- A pair of these holds a small outboard plate off a gearbox plate. The outboard plate carries the end bearing of a robot's elbow pinion.
- Distance between the plates' facing sides: 42.95 mm.
- Position: 27 mm from the pinion's axis, one above it and one below.
- An M5 screw runs through the outboard plate and each post into a thread in the gearbox plate.
- Load: the pinion pushes the outboard bearing sideways with up to 940 N, shared by both posts, and reverses with the arm.
- The pinion's tips reach 12.7 mm from its axis. The large gear's tips come within 11 mm of the nearer post's axis.
- Two a year.

Each post takes 470 N across its end, so this is a bending job and diameter pays. I turn the posts from 12.7 mm 6061 bar with a 5.2 mm bore for the screw.

Clamped flat at both ends, a post bends at most by 470 x 0.043 / 2 = 10 N m, which is 52 MPa. A 9.5 mm post would see about 130 MPa and, worse, would have a narrower foot that rocks open sooner when the load reverses. The wide foot only works while the screw is tight, so these screws are torqued fully.

At 6.35 mm radius the post clears the large gear's tips by about 4.7 mm and the pinion by nearly 8. Both posts are faced to 42.95 mm as a pair: any difference would tilt the outboard plate and its bearing. The ends have a 0.3 mm chamfer and no thread.

The part in build123d (millimetres):

```python
"""Pinion post."""

from build123d import *

GRID = 12.7  # hole pitch of all tubes
INCH = 2 * GRID
PLATE = 6.35
HOLE = 5.2
FACE = 9.5
GEAR_HUB = 1.6  # on each side
PLAY = 0.1  # at each end of a stack on a shaft
POST_D = 12.7
LOW = (Align.CENTER, Align.CENTER, Align.MIN)
RAIL_PITCH = INCH + GRID
FIXED_Y = 15 * GRID
FIRST_Y, SECOND_Y, CARRIAGE_Y = (FIXED_Y - k * RAIL_PITCH for k in (1, 2, 3))
CHEEK_Y = CARRIAGE_Y - GRID - PLATE  # inner face of the carriage's gearbox plates
ARM_Y = CARRIAGE_Y  # middle of the arm's tubes
ARM_OUT = ARM_Y + GRID
ELBOW_GEAR_Y = ARM_OUT + PLATE
PINION_PLATE_Y = ELBOW_GEAR_Y + FACE + GEAR_HUB + PLAY
d = POST_D
bore = HOLE
length = PINION_PLATE_Y - CHEEK_Y - PLATE

with BuildPart() as sleeve:
    Cylinder(d / 2, length, align=LOW)
    chamfer(sleeve.edges().filter_by(GeomType.CIRCLE), 0.3)
    Cylinder(bore / 2, length, align=LOW, mode=Mode.SUBTRACT)

result = sleeve.part
```
